- Carries the rear bearings of a 42,000 rpm spindle and slides along the axis, so that springs keep 1,020 N on them while the shaft grows.
- Datum: front face, z = 0.
- Seat: steel bore 68 mm, floor at z −1, open end at z 48. The sleeve may run 20 K warmer.
- Bearings: outer rings 55 mm, with their spacer from z 12 to 54. The spacer takes oil-air at z 33.
- Twelve springs, 6.5 mm across and 11 mm long at work, stand on the floor at radius 29, every 30° from 15°.
- A 3 mm pin stands 4 mm out of the floor at radius 29, 0°.
- The seat feeds oil-air at z 33, 281.25°, and drains at z 10, 180°.
- Retainer: 55 mm spigot 2 mm long, four M3 × 8 screws at radius 30.75, 45° and every 90°, entering 5.3 mm.
- Shaft: 36 mm.
- Yearly need: 300.

The sleeve must slide without rocking, hot or cold. I turn it from 16MnCr5, case-harden it and grind it to 67.98 mm. Running 20 K warmer takes 68 × 12e-6 × 20 = 0.016 mm of the 0.02 mm play, so it still moves.

It is 56 mm long, which leaves the bearings 2 mm below its rear face for the retainer's spigot. Spring pockets 7 mm wide and 10 mm deep keep 1.5 mm of wall outside. A 3.2 mm hole takes the pin.

Oil-air arrives in a groove at z 33 and goes in through a 3 mm hole. O-rings at z 26 and 40 shut it in. Spent oil collects in a 47 mm recess ahead of the bearings and leaves by a 2.5 mm hole. The front wall runs 0.3 mm clear of the shaft to hold oil back.

CAD program (build123d, mm):

```python
"""Sleeve."""

from math import cos, inf, radians, sin, tan
from typing import NamedTuple
from build123d import *

EDGE = 0.4  # chamfer on turned edges


class Step(NamedTuple):
    """One length of a turned face, up to z = to: plain, tapering to d2, or threaded."""
    d: float
    to: float
    edges: tuple = (EDGE, EDGE)
    d2: float = 0
    pitch: float = 0


class Groove(NamedTuple):
    z: float  # its middle
    width: float
    d: float  # its floor


class Turned(NamedTuple):
    start: float
    outside: list
    inside: list
    grooves: list = []
    recesses: list = []  # grooves in the bore
    reliefs: list = []  # shallow ones with ramps, which let O-rings pass a cross hole


class Holes(NamedTuple):
    """Holes along the axis from the face at z, to the rear if depth is positive. kind: drill, flat, bore, ream, sink or gun."""
    name: str
    places: list
    z: float
    depth: float
    d: float
    kind: str = "drill"
    pitch: float = 0  # tapped to depth, and drilled three pitches further


class Cross(NamedTuple):
    """A radial hole from radius outer down to inner, its mouth tapped to thread_depth or countersunk to sink."""
    angle: float
    z: float
    outer: float
    inner: float
    d: float
    thread: float = 0
    thread_depth: float = 0
    sink: float = 0


def evenly(count, first=0):
    return [first + 360 * k / count for k in range(count)]


def ring(radius, *angles):
    return [(radius * cos(radians(a)), radius * sin(radians(a))) for a in angles]


BODY_D = 120
EXHAUST = 180
REAR_OIL = 281.25
SEAL_W, SEAL_DEEP = 2.65, 1.6  # groove for a cord of 2
RAMP = 18


class Bearing(NamedTuple):
    bore: float
    od: float
    width: float
    corner: float
    ball: float
    balls: int
    tight: float  # interference on the shaft, more than the ring grows at top speed


REAR = Bearing(30, 55, 13, 1, 7.25, 15, 0.01)
X_REAR_PAIR, REAR_SPACER_L = 280, 16
X_REAR_OIL = X_REAR_PAIR + REAR.width + REAR_SPACER_L / 2
X_REAR_END = 2 * X_REAR_OIL - X_REAR_PAIR


def shaft_seal(z, d):
    return Groove(z, SEAL_W, d - 2 * SEAL_DEEP)


LABYRINTH_GAP = 0.6
X_REAR_DRAIN = 278
X_SLEEVE = 268
SLEEVE_D = 68
SLEEVE_PLAY = 1
TAIL_D = 36
SLEEVE_FIT = 0.02  # the sleeve is ground to its measured bore, and still slides when the bearings have warmed it
SLEEVE_L = X_REAR_END + 2 - X_SLEEVE
SPRING_D = 6.5
SPRING_L = 11
SPRINGS, PIN = ring(29, *evenly(12, 15)), ring(29, 0)
RETAINER_SCREWS = ring(30.75, *evenly(4, 45))  # M3
SLEEVE_SEALS = [X_REAR_OIL - X_SLEEVE + side * 7 for side in (-1, 1)]
SLEEVE = Turned(0, [Step(SLEEVE_D - SLEEVE_FIT, SLEEVE_L, (0.8, EDGE))], [Step(TAIL_D + LABYRINTH_GAP, 8), Step(47, X_REAR_PAIR - X_SLEEVE), Step(REAR.od, SLEEVE_L)],
                [Groove(X_REAR_OIL - X_SLEEVE, 5, SLEEVE_D - 2)] + [shaft_seal(z, SLEEVE_D) for z in SLEEVE_SEALS])
SLEEVE_HOLES = [Holes("spring pockets", SPRINGS, 0, SPRING_L - SLEEVE_PLAY, SPRING_D + 0.5, "flat"), Holes("pin hole", PIN, 0, 5, 3.2),
                Holes("M3 for the retainer", RETAINER_SCREWS, SLEEVE_L, -6.5, 3, pitch=0.5)]
SLEEVE_CROSS = [Cross(REAR_OIL, X_REAR_OIL - X_SLEEVE, SLEEVE_D / 2 - 1, REAR.od / 2 - 1, 3), Cross(EXHAUST, X_REAR_DRAIN - X_SLEEVE, SLEEVE_D / 2, 22.5, 2.5)]
UP = (Align.CENTER, Align.CENTER, Align.MIN)
TURNED_OVER = Rot(180, 0, 0)


def outline(start, steps, side):
    """(radius, z) along a stepped outside (side 1) or bore (side -1), with its proud corners chamfered."""
    points = []
    for before, step, after in zip([None, *steps], steps, [*steps[1:], None]):
        z, r0, r1 = before.to if before else start, step.d / 2, (step.d2 or step.d) / 2
        slope = (r1 - r0) / (step.to - z)
        rise = side * (r0 - (before.d2 or before.d) / 2) if before else inf
        fall = side * (r1 - after.d / 2) if after else inf
        c0, c1 = (max(0, min(edge, height)) for edge, height in zip(step.edges, (rise, fall)))
        points += [(r0 - side * c0, z), (r0 + slope * c0, z + c0), (r1 - slope * c1, step.to - c1), (r1 - side * c1, step.to)]
    return list(dict.fromkeys((round(r, 4), round(z, 4)) for r, z in points))


def ramped(groove):
    """(radius, z) along a relief in a bore, from 1 below its floor on one ramp to the same on the other."""
    return [(groove.d / 2 - below, groove.z + way * (groove.width / 2 + below / tan(radians(RAMP)))) for way, below in ((-1, 1), (-1, 0), (1, 0), (1, 1))]


def half_section(shape):
    with BuildSketch(Plane.XZ) as sketch:
        Polygon(*outline(shape.start, shape.outside, 1), *outline(shape.start, shape.inside, -1)[::-1], align=None)
        for grooves, side in ((shape.grooves, Align.MIN), (shape.recesses, Align.MAX)):
            for groove in grooves:
                with Locations((groove.d / 2, groove.z)):
                    Rectangle(BODY_D, groove.width, align=(side, Align.CENTER), mode=Mode.SUBTRACT)
        for groove in shape.reliefs:
            Polygon(*ramped(groove), align=None, mode=Mode.SUBTRACT)
    return sketch.sketch


def point_length(d, angle=140):
    return d / 2 / tan(radians(angle / 2))


def twist_drill(d, depth, angle=140):
    Cylinder(d / 2, depth, align=UP, mode=Mode.SUBTRACT)
    with Locations((0, 0, depth)):
        Cone(d / 2, 0, point_length(d, angle), align=UP, mode=Mode.SUBTRACT)


def drill(patterns):
    for holes in patterns:
        depth, way = abs(holes.depth), Rot() if holes.depth > 0 else TURNED_OVER
        with Locations(*[Pos(x, y, holes.z) * way for x, y in holes.places]):
            if holes.kind == "sink":
                Cone(holes.d / 2, 0, depth, align=UP, mode=Mode.SUBTRACT)
            elif holes.kind == "drill" and not holes.pitch:
                twist_drill(holes.d, depth)
            else:
                Cylinder(holes.d / 2, depth, align=UP, mode=Mode.SUBTRACT)
            if holes.pitch:
                twist_drill(core(holes.d, holes.pitch), depth + 3 * holes.pitch)


def core(d, pitch):
    """The stock drill for a thread."""
    return round(d - pitch + 0.001, 1)


def radial(angle, radius, z):
    return Rot(0, 0, angle) * Pos(radius, 0, z) * Rot(0, 90, 0)


def cross_drill(holes):
    for hole in holes:
        with Locations(radial(hole.angle, hole.outer, hole.z) * TURNED_OVER):
            twist_drill(hole.d, hole.outer - hole.inner, 118)
            if hole.thread:
                Cylinder(hole.thread / 2, hole.thread_depth, align=UP, mode=Mode.SUBTRACT)
            if hole.sink:
                Cone(hole.sink / 2, 0, hole.sink / 2, align=UP, mode=Mode.SUBTRACT)


def flats(across, low, high):
    with Locations((0, 0, low)), PolarLocations(across, 2, 90):
        Box(across, 2 * across, high - low, align=UP, mode=Mode.SUBTRACT)


shape = SLEEVE
holes = SLEEVE_HOLES
cross = SLEEVE_CROSS
spanner = None

with BuildPart() as piece:
    revolve(half_section(shape), Axis.Z)
    drill(holes)
    cross_drill(cross)
    if spanner:
        flats(*spanner)

result = piece.part
```
